At a welding robot's shoulder, a reducer sits in a cast housing and its output turns the arm. This part closes the housing round the output and holds a shaft seal against dust and spatter. z = 0 is the housing's face, and z points to the arm.

- The face reaches from 192 to about 232 mm diameter. Screw heads inside it end 1 mm below.
- The reducer's case, 160 mm across, stands out to z = 7. Its output, 135 mm across, turns concentrically at up to 210°/s.
- Seal: 135 × 150 × 8.
- The housing has twelve M5 threads on a 210 mm circle, the first at 15°, and a 6 mm setting-pin hole on that circle at 90°.
- The arm's face turns at z = 17.
- It must come off after years under paint.
- 1,500 a year.

A seal lip lasts if it runs true to its shaft, so the ring is centred on the reducer's case and not on the housing. Its 160.04 mm bore slips over the case. The 150 mm seal seat, 7.5 mm deep from the front, is turned in the same chucking as that bore.

6061 tube suits a ring that carries almost no load and wastes little metal. It is 228 mm across and 15 mm thick, which leaves 2 mm to the turning arm. Its flat back clears the screw heads below.

The twelve screws sit in counterbores 6 mm deep, so their heads stay under the front face. Two M5 threads at 120° and 300° take jacking screws, which push the ring off when paint has stuck it down. A 6.6 mm hole at 90° lets the setting pin through.

CAD program (FreeCAD, mm):

```python
"""J2 seal ring."""

import math
import FreeCAD as App
import Part
from FreeCAD import Vector

LEAD_IN = 0.5
CLEARANCE = {3: 3.4, 4: 4.5, 5: 5.5, 6: 6.6, 8: 9, 10: 11, 12: 13.5, 16: 18}
COUNTERBORE = {3: 6.2, 4: 8.2, 5: 9.5, 6: 10.8, 8: 14.5, 10: 18.5, 12: 20.5}
SLIP = 0.04
ZERO_PINS = {1: 6, 2: 6, 3: 6, 4: 4, 5: 3, 6: 3}  # a pin of this size drops through both links of an axis at its zero, where the encoder is set; on J6 it stands in a gauge on the tool flange
RV40_BODY = 160
J2_RING_D, J2_RING_T, J2_RING_PCD, J2_SEAL = 228, 15, 210, (135, 150, 8)


def polar(r, angle):
    return r * math.cos(math.radians(angle)), r * math.sin(math.radians(angle))


def bolt_circle(pcd, count, start=0):
    return [polar(pcd / 2, start + 360 * k / count) for k in range(count)]


def lathed(points):
    """A round piece from its half section (radius, z)."""
    corners = [Vector(r, 0, z) for r, z in points]
    face = Part.Face(Part.makePolygon(corners + corners[:1]))
    return face.revolve(Vector(0, 0, 0), Vector(0, 0, 1), 360)


def drills(points, d, z, height):
    """Upright cylinders of diameter d that start at z."""
    return [Part.makeCylinder(d / 2, height, Vector(u, v, z)) for u, v in points]


J2_ZERO_AT = polar(J2_RING_PCD / 2, 90)
JACK_ANGLE = 120


def seal_ring(d, t, pcd, m, body, seal, zero_at):
    step = t - seal[2]
    outer, bore, lip = d / 2, (body + SLIP) / 2, seal[1] / 2
    ring = lathed([
        (bore, LEAD_IN), (bore + LEAD_IN, 0),
        (outer - LEAD_IN, 0), (outer, LEAD_IN),
        (outer, t - 2), (outer - 2, t),
        (lip + LEAD_IN, t), (lip, t - LEAD_IN),
        (lip, step + 0.5), (bore, step + 0.5),
    ])
    screws = bolt_circle(pcd, 12, 15)
    seat_z = t - m - 1
    ring = ring.cut(drills(screws, CLEARANCE[m], 0, t))
    ring = ring.cut(drills(screws, COUNTERBORE[m], seat_z, m + 1))
    ring = ring.cut(drills(bolt_circle(pcd, 2, JACK_ANGLE), m, 0, t))
    ring = ring.cut(drills([zero_at], CLEARANCE[ZERO_PINS[2]], 0, t))
    return ring


result = seal_ring(J2_RING_D, J2_RING_T, J2_RING_PCD, 5, RV40_BODY, J2_SEAL, J2_ZERO_AT)
Part.show(result)
```
